The two rear axles of a toy lie in open-topped seats, and one part must keep both from lifting out. Measure from the toy's centre plane, heights from the floor. The axles are 2 mm thick at height 12, each from 18.2 to 28.2 mm out, with a wheel 24 mm in diameter and 5 mm wide centred at 23.2 mm; its hub is 5.7 mm long. Above the axles the seats are 4.2 mm wide. Two posts, 4.6 mm across with 1.8 mm bores, end at height 24.6, in line with the axles and 14 mm each side of centre. Their screws are 2.2 mm thick, with heads 4.2 mm across and 1.8 mm high. A circuit board's post, 4.8 mm across at that height, rises past them on the centre plane, 6.5 mm behind the axles' line. Soldered leads hang overhead down to 31.5 mm. A hand on the toy's back pushes each axle up with 25 N. The run is 200,000 a year.

Each axle needs holding on both sides of its wheel, or it would tip. Four fingers do that. They reach down 11.6 mm from a plate that lies across the posts, 0.6 mm above the wheels. At 8 mm wide, the plate passes the board's post with 0.1 mm to spare. The fingers are 1.3 x 3.6 mm at their tips and start 3.3 mm from the wheel's middle, clear of its hub.

The load hangs 9.2 mm outside each screw: 25 x 9.2 = 230 N mm. A plain plate, 8 mm wide and 1.5 mm thick, has only about 2 mm³ of section left at the 2.5 mm hole, which would mean over 100 MPa. Two ribs along its top, 1.2 mm thick and 4 mm high, raise that to 14.7 mm³ and bring the stress to 16 MPa, which suits moulded ABS. The ribs end at 30.1 mm, under the leads, and leave 5.2 mm between them for the screw heads.

The part in CadQuery (millimetres):

```python
"""Wheel cover."""

import math

import cadquery as cq

WALL = 1.5
CLEAR = 2.5
SHAFT_D = 2
REAR_D = 24
REAR_X = 23.2
REAR_Z = REAR_D / 2
REAR_SLOT = 6
CLAMP_Z, CLAMP_W, CLAMP_SCREW_X, CLAMP_FINGER, CLAMP_RIB = 24.6, 8, 14, (1.3, 3.6), (1.2, 4)
SIDES = {"left": 1, "right": -1}


def block(x0, x1, y0, y1, z0, z1, draft=1):
    """A block of that outline at z0, which narrows toward z1, or widens if the draft is negative."""
    width, depth, height = abs(x1 - x0), abs(y1 - y0), z1 - z0
    inset = 2 * height * math.tan(math.radians(draft))
    return (
        cq.Workplane("XY", origin=((x0 + x1) / 2, (y0 + y1) / 2, z0))
        .rect(width, depth)
        .workplane(offset=height)
        .rect(width - inset, depth - inset)
        .loft()
    )


def finger_spans():
    """Where the wheel cover's four fingers press on the rear axles."""
    return [(s * (REAR_X + way * (REAR_SLOT / 2 + 0.3)), s * (REAR_X + way * (REAR_SLOT / 2 + 0.3 + CLAMP_FINGER[0]))) for s in SIDES.values() for way in (1, -1)]


reach = max(x for span in finger_spans() for x in span) + 0.4
cover = (
    cq.Workplane("XY", origin=(0, 0, CLAMP_Z))
    .rect(2 * reach, CLAMP_W)
    .extrude(WALL)
    .edges("|Z")
    .fillet(1)
    .faces(">Z")
    .workplane()
    .pushPoints([(-CLAMP_SCREW_X, 0), (CLAMP_SCREW_X, 0)])
    .hole(CLEAR)
)
for x0, x1 in finger_spans():
    cover = cover.union(block(x0, x1, -CLAMP_FINGER[1] / 2, CLAMP_FINGER[1] / 2, REAR_Z + SHAFT_D / 2, CLAMP_Z, -0.6))

rib_y = (CLAMP_W - CLAMP_RIB[0] - 0.4) / 2
ribs = (
    cq.Workplane("XY", origin=(0, 0, CLAMP_Z + WALL))
    .pushPoints([(0, -rib_y), (0, rib_y)])
    .rect(2 * reach - 2, CLAMP_RIB[0])
    .extrude(CLAMP_RIB[1], taper=0.6)
)

result = cover.union(ribs)
```
